- Carries current from a 4 mm² stranded solar cable to a mating socket: 7.5 A. A version for 6 mm² cable must carry 30 A with the same front.
- Datum: the contact's axis, with z toward the socket. The housing's step is at z = 10.
- Mating pin diameter: 4.0 mm, fixed by the connector system. The tip stands at z = 25.
- The contact is pushed in from behind through a retaining ring, 6.8 mm across inside, which lines a 7.5 mm bore; the pin passes a 4.2 mm hole, whose mouth is coned from 5.2 mm at the step to 4.2 mm at z = 10.7.
- The ring's six spring legs then close to a 5.4 mm circle, with their tips at z = 7.8, and must hold it at any rotation.
- Pull if the cable's clamp slips: 80 N.
- The cable's jacket ends at z = -2.
- Outdoor connector, -40 to +85 °C.
- 400,000 a year.

Only round features are needed, so the contact is cold formed in one piece from copper wire, then tinned. Turning from 6.5 mm bar would waste about three fifths of the copper.

The collar is 6.5 mm across, from z = 8 to 9.95. It stops just short of the step in front, and the legs close behind it round a 5.3 mm shank. Being round, it latches at any angle.

The pin's tip tapers to find the socket. A 2.8 mm hollow, 8 mm deep, saves 0.4 g of copper and leaves 6.4 mm²; at 30 A that is 4.7 A/mm².

The barrel is 4.6 mm outside and 2.9 mm inside, 7 mm deep, with a lead-in for the strands. Six flats are pressed to 3.9 mm across over 5 mm. The bore closes to 2.05 mm, an area of 3.3 mm², which packs the strands to 82%.

The model, in CadQuery:

```python
"""Pin contact."""

import cadquery as cq

STEP_Z = 10
RECEPTACLE_L = 35
PIN_D, PIN_TIP_Z, PIN_HOLLOW_D = 4, RECEPTACLE_L - 10, 2.8
PIN_HOLLOW_L = 8
SHANK_D, STOP_D, STOP_Z = 5.3, 6.5, (8, STEP_Z - 0.05)  # the collar, between the ring's legs and the step
BARREL_D, BARREL_Z, CRIMP_Z = 4.6, (-1, 6), (0, 5)
BRANCH_CRIMP = (2.9, 2.05, 3.9)


def turned(*points):
    """A solid of revolution about Z through (radius, z) points."""
    return cq.Workplane("XZ").polyline(points).close().revolve(360, (0, 0, 0), (0, 1, 0))


def pin_front():
    """(radius, z) points from the collar to the axis: the pin, with its tapered, hollow tip."""
    r, hollow, tip = PIN_D / 2, PIN_HOLLOW_D / 2, PIN_TIP_Z
    return [(r + 0.2, STOP_Z[1]), (r, STOP_Z[1] + 0.3), (r, tip - 0.8), (hollow + 0.25, tip), (hollow, tip), (hollow, tip - PIN_HOLLOW_L + 0.4), (0, tip - PIN_HOLLOW_L)]


def contact_rear(bore, closed):
    """(radius, z) points from the axis to the collar's front: the barrel, with a lead-in for the strands, then shank and collar."""
    (end, floor), c, r, shank, stop = BARREL_Z, bore / 2, BARREL_D / 2, SHANK_D / 2, STOP_D / 2
    waist = [(closed / 2, z) for z in CRIMP_Z[::-1]]
    return [(0, floor + 0.4), (c, floor), *waist, (c, end + 0.3), (c + 0.2, end), (r, end), (r, floor), (shank, floor + 0.7),
            (shank, STOP_Z[0]), (stop, STOP_Z[0]), (stop, STOP_Z[1] - 0.1), (stop - 0.1, STOP_Z[1])]


(bore, closed, flats), (z0, z1), r = BRANCH_CRIMP, CRIMP_Z, BARREL_D / 2
part = turned(*contact_rear(bore, closed), *pin_front())
jaw = (
    cq.Workplane("XZ")
    .polyline([(flats / 2, z0), (r + 0.1, z0 - 0.8), (r + 0.1, z1 + 0.8), (flats / 2, z1)])
    .close()
    .extrude(r, both=True)
)
for i in range(6):
    part = part.cut(jaw.rotate((0, 0, 0), (0, 0, 1), 60 * i))

result = part
```
